- Upright that guides the 53 N lifting head of a microplate unsealer over 40 mm of travel. It stands on a 10 mm base plate.
- Datum: guide's centreline (X 0), front face (Y 0, back positive), foot (Z 0).
- Ball rail on the front: 15 wide, 10 high, Z 182 to 292, tapped M4 from below at Z 197, 237 and 277. Its carriage is 32 wide.
- A lug on the head, 14 wide, travels behind the column at X -13, from Y 16.5 back. It needs stops at Z 128 and 180.
- An M8 x 1 switch looks forward at X 0, Z 309.
- A sheet bulkhead joins the front face from X 20 rightwards.
- Room: a roof cutout at Z 94 to 97 spans X -21 to 33 and ends at Y 16. A hinge flange hangs to Z 333.
- The lift can drive the lug against its upper stop with 450 N, along an axis at Y 44.
- 150 a year.

A flat face for the rail, with stops and switch placed from it, is what this upright must give. A plain bar does that: 52 x 15 x 320 mm, milled from aluminium tooling plate, tapped in a jig and anodised.

The 15 mm thickness leaves 1 mm in the roof's cutout. The rail is tapped from below, so its M4 x 20 screws come through from behind and enter it by 5 mm.

The stops are the heads of two M6 cap screws in the rear face, at heights of 123 and 185. Their heads are 10 across, which puts the stopping edges at 128 and 180.

Driven against the upper stop, the lift bends the column with 450 x 36.5 = 16.4 Nm. At a stop screw's hole, 46 x 15² / 6 = 1725 mm³ remains, so the stress is about 10 MPa.

To the right of the carriage, two M4 threads at X 26 take the bulkhead. Two M6 screws from below hold the foot.

CAD program (build123d, mm):

```python
"""Column. Its X counts from the bar's left side, which lies at X -20 in the brief; Y and Z are the brief's."""

from math import radians, tan
from build123d import *

X, Y, Z = Vector(1, 0, 0), Vector(0, 1, 0), Vector(0, 0, 1)
DOWN = (Align.CENTER, Align.CENTER, Align.MAX)
CUT = Mode.SUBTRACT
SHEET = 2
PLATE = 10
FOOT_H = 8
FLOOR = FOOT_H + PLATE
CARRIAGE_15 = (32, 58.8, 16, 25, 4)
LIFT = 40
LIFT_X = 174
LIFT_Z = 275
LEAD_Y = 402
COLUMN_LEFT, COLUMN_W, COLUMN_T, COLUMN_Y, STOP_X, LIFT_HOME_Z = 154, 52, 15, 358, 161, 327
NUT_Z = 186
NUT_BLOCK_T = 12
LANDED_X = -22
HEAD_TOP = 338
HEAD_Y = COLUMN_Y - CARRIAGE_15[2]
SIDE_X = 126
BAR_X = SIDE_X + PLATE
SENSOR_GAP = 1
ROLL_Y = 420
ROLL_Z = 275
FELT_T = 4
COUNT_R = 58
CAP, BUTTON, FLAT, GRUB, TAPPING = "ISO4762", "ISO7380", "ISO10642", "ISO4026", "TAPPING"
PITCH = {3: 0.5, 4: 0.7, 5: 0.8, 6: 1, 8: 1.25}
CLEARANCE = {2.2: 2.9, 2.9: 3.2, 3: 3.4, 4: 4.5, 5: 5.5, 6: 6.6}
CAP_HEAD = {3: 5.5, 4: 7, 5: 8.5, 6: 10}


def at(point, up=Z, across=None):
    return Location(Plane(origin=point, x_dir=across, z_dir=up))


def row(up, *points):
    return [at(point, up) for point in points]


def within(origin, places):
    return [origin.inverse() * place for place in places]


def bore(places, d, depth):
    with Locations(*places):
        Cylinder(d / 2, depth, align=DOWN, mode=CUT)


def drill(places, d, depth):
    bore(places, d, depth)
    with Locations(*[place * Pos(0, 0, -depth) for place in places]):
        Cone(0, d / 2, d / 2 / tan(radians(59)), align=DOWN, mode=CUT)


def tap(places, m, depth):
    """A blind thread, with the tap drill's hole and point below it."""
    bore(places, m, depth)
    drill(places, m - PITCH[m], depth + 3 * PITCH[m])


class Screws:
    """Like screws. Places are where the heads bear, grip is what they pass before their thread, sunk the depth of the counterbore."""
    every = {}

    def __init__(self, name, kind, m, length, grip, places, sunk=0):
        self.name, self.kind, self.m, self.length, self.grip, self.places, self.sunk = name, kind, m, length, grip, places, sunk
        self.bought = f"{kind} {'' if kind == TAPPING else 'M'}{m}x{length}"
        self.names = [f"{name}-{k + 1}" for k in range(len(places))]
        self.every[name] = self

    def seats(self, more=0):
        return [place * Pos(0, 0, -self.grip - more) for place in self.places]

    def clear(self, origin):
        places = within(origin, self.places)
        bore(places, CLEARANCE[self.m], self.grip)
        if self.kind == FLAT:
            top = 1.12 * self.m + self.sunk
            with Locations(*[place * Pos(0, 0, self.sunk) for place in places]):
                Cone(0, top, top, align=DOWN, mode=CUT)
        elif self.sunk:
            bore([place * Pos(0, 0, self.sunk) for place in places], CAP_HEAD[self.m] + 1, self.sunk)

    def thread(self, origin, through=None):
        places, depth = within(origin, self.seats()), self.length - self.grip + 1.5
        if self.kind == TAPPING:
            bore(places, 0.8 * self.m, depth)
        elif through:
            bore(places, self.m, through)
        else:
            tap(places, self.m, depth)

    def copies(self):
        screw = make_screw(self.kind, self.m, self.length)
        return [place * screw for place in self.places]


COLUMN_AT = Pos(COLUMN_LEFT, COLUMN_Y, FLOOR)
NUT_AT = Pos(LIFT_X, LEAD_Y, NUT_Z)
PROXIMITY = [(at((LIFT_X, COLUMN_Y + COLUMN_T, LIFT_HOME_Z), Y), COLUMN_Y + COLUMN_T - HEAD_Y - 5 - SENSOR_GAP),
             (NUT_AT * Pos(LANDED_X, 0, NUT_BLOCK_T), NUT_BLOCK_T - SENSOR_GAP), (at((BAR_X, ROLL_Y, ROLL_Z - COUNT_R), X), PLATE + FELT_T - SENSOR_GAP)]
PROXIMITY_SEATS = [seat for seat, _ in PROXIMITY]
COLUMN_SCREWS = Screws("Column screw", CAP, 6, 20, PLATE, row(-Z, *[(COLUMN_LEFT + x, COLUMN_Y + COLUMN_T / 2, FOOT_H) for x in (10, COLUMN_W - 10)]))
BULKHEAD_SCREWS = Screws("Bulkhead screw", BUTTON, 4, 8, SHEET, row(-Y, *[(COLUMN_LEFT + COLUMN_W - 6, COLUMN_Y - SHEET, z) for z in (190, 320)]))
STOP_SCREWS = Screws("Stop screw", CAP, 6, 12, 0, row(Y, *[(STOP_X, COLUMN_Y + COLUMN_T, z) for z in (NUT_Z - LIFT - CAP_HEAD[6] / 2, NUT_Z + NUT_BLOCK_T + CAP_HEAD[6] / 2)]))
LIFT_RAIL_SCREWS = Screws("Lift rail screw", CAP, 4, 20, COLUMN_T, row(Y, *[(LIFT_X, COLUMN_Y + COLUMN_T, LIFT_Z - LIFT / 2 + z) for z in (-40, 0, 40)]))


def socket(across_flats, top, depth):
    with BuildPart() as p:
        with BuildSketch(Plane.XY.offset(top)):
            RegularPolygon(across_flats / 2, 6, major_radius=False)
        extrude(amount=-depth)
    return p.part


def make_screw(kind, m, length):
    head = {CAP: [(CAP_HEAD.get(m, 0) / 2, 0), (CAP_HEAD.get(m, 0) / 2, m)], GRUB: [], FLAT: [(1.12 * m, 0)],
            BUTTON: [(0.95 * m, 0), (0.87 * m, 0.22 * m), (0.4 * m, 0.55 * m)], TAPPING: [(0.95 * m, 0), (0.95 * m, 0.48 * m), (0.6 * m, 0.83 * m)]}[kind]
    top = head[-1][1] if head else 0
    with BuildPart() as p:
        with BuildSketch(Plane.XZ):
            Polygon((0, -length), (0.38 * m, -length), (m / 2, 0.12 * m - length), (m / 2, -0.62 * m * (kind == FLAT)), *head, (0, top), align=None)
        revolve(axis=Axis.Z)
        add(socket(m * (0.78 if kind == CAP else 0.55), top, 0.4 * m), mode=CUT)
    return p.part


with BuildPart() as p:
    Box(COLUMN_W, COLUMN_T, HEAD_TOP - FLOOR, align=Align.MIN)
    LIFT_RAIL_SCREWS.clear(COLUMN_AT)
    bore(within(COLUMN_AT, PROXIMITY_SEATS[:1]), 8, COLUMN_T)  # M8 x 1
    STOP_SCREWS.thread(COLUMN_AT, COLUMN_T)
    for screws in (COLUMN_SCREWS, BULKHEAD_SCREWS):
        screws.thread(COLUMN_AT)

result = p.part
```
